- A small distance piece for a tracked robot's frame, wanted in two places; 3,120 a year in all.
- **Rollers, 36 per robot:** on a fixed Ø12 axle, between frame plate and first 6001 bearing, between the two bearings, and between second bearing and nut. Each of these gaps is 10 mm.
- The bearings' inner rings are 17.1 mm across at the face, with seals outside that. An M10 nut, 16 mm across flats, clamps the row at 20 N m, about 10 kN.
- **Dampers, 16 per robot:** on a Ø12 bolt, either side of a 25 mm wide damper eye between plates 46 mm apart. The eye must stay free to swing.
- Water and grit reach it.

Making every gap the same length lets one part serve all these places, so the shop turns a single long batch and nobody can mix up sizes. That many small rings suit free-cutting steel bar, which breaks its chips short and turns fast. Zinc plating covers the wet.

The ring is 10 mm long. Beside a damper eye there is (46 − 25) / 2 = 10.5 mm, so each side keeps 0.5 mm and the eye swings freely.

Its outside is 16.5 mm, inside the bearing ring's 17.1, so it clamps the ring and never rubs the seal. The bore is 12.2 mm, to slide over axle or bolt.

After the 0.3 mm chamfers each end has about 82 mm² of face, of which some 70 meet a bearing ring with its bevelled bore. The nut's 10 kN makes 143 MPa there, which the steel carries without settling.

The part in OpenSCAD (millimetres):

```openscad
// Roller spacer.

$fn = 96;

shaft = 12;  // 6001 bearing bore
ROLLER_SPACER_D = 16.5;
ROLLER_SPACER_L = 10;
SPACER_PLAY = 0.2;
rim_chamfer = 0.3;
eps = 0.01;

d = ROLLER_SPACER_D;
length = ROLLER_SPACER_L;

// A cylinder on the z axis, with both outer rims chamfered.
module barrel(d, z0, z1, c) {
    rotate_extrude()
        polygon([
            [0, z0],
            [d / 2 - c, z0],
            [d / 2, z0 + c],
            [d / 2, z1 - c],
            [d / 2 - c, z1],
            [0, z1]
        ]);
}

module bore(d, z0, z1) {
    translate([0, 0, z0 - eps])
        cylinder(d = d, h = z1 - z0 + 2 * eps);
}

difference() {
    barrel(d, 0, length, rim_chamfer);
    bore(shaft + SPACER_PLAY, 0, length);
}
```
